Crews change the battery of this field instrument in the rain, several times a day. A hinged plastic door closes over the battery well, and I need the seal between them; yearly need is 3,000.

The well's mouth is 39.9 x 71.9 mm in a flat plastic face, with at least 11 mm of flat around it. The pack slides straight out through it and must not rub on the seal. A rib inside the door runs round the well. Its tip is about 1.4 mm wide, its centre line is a rectangle of 48 x 80 mm centred on the well, and it stops 1.45 mm above the face when the door is latched. Hinge and latch let the door sit a few tenths of a millimetre off. A finger works the latch, so closing force must stay small. The target for the whole instrument is IP65.

Frequent opening with one finger calls for a soft seal with some depth. I use closed-cell foam 2 mm thick. The rib presses it to 1.45, which is 0.55 mm or just over a quarter; so light a squeeze keeps the foam's lasting set small while the door is shut, and it springs back when the door opens.

The frame is 51.4 x 83.4 mm outside and 3.4 mm wide, centred on the rib's line. With a 1.4 mm rib, about 1 mm of foam is left on either side, so a door that sits a few tenths off still lands fully on it.

The inside opening is 44.6 x 76.6 mm. That keeps the foam over 2 mm back from the well's mouth all round, and the pack passes without touching it.

Corners are rounded, 5.7 mm outside and 2.3 inside, so the band keeps its width as it turns. The frame is cut in one piece on a steel-rule die, with no butt joint to leak. It is glued all round to the flat face; loose, it could shift from under the rib or come away with the wet door.

The part in CadQuery (millimetres):

```python
"""Battery gasket. The well's centre is at x = -3, y = 137, with y along the well's long side; z = 0 is the flat face on which the foam lies."""

import cadquery as cq

BATTERY_AT = (-3, 137)
PORT_AT = (0, 211)
DOOR_SEALS = {"battery": (BATTERY_AT, (24, 40)), "port": (PORT_AT, (20.5, 10.5))}  # middle line of each door's gasket
DOOR_SEAL_T = 2


def grown(box, by):
    return box[0] - by, box[1] + by, box[2] - by, box[3] + by


def about(centre, half_x, half_y):
    return centre[0] - half_x, centre[0] + half_x, centre[1] - half_y, centre[1] + half_y


def block(box, z0, z1, r):
    x0, x1, y0, y1 = box
    return (
        cq.Workplane("XY", origin=((x0 + x1) / 2, (y0 + y1) / 2, z0))
        .rect(x1 - x0, y1 - y0)
        .extrude(z1 - z0)
        .edges("|Z")
        .fillet(r)
    )


def frame_gasket(box, r, width, t):
    return block(box, 0, t, r).cut(block(grown(box, -width), 0, t, max(r - width, 1)))


which = "battery"

centre, (half_x, half_y) = DOOR_SEALS[which]

result = frame_gasket(about(centre, half_x + 1.7, half_y + 1.7), 5.7, 3.4, DOOR_SEAL_T)
```
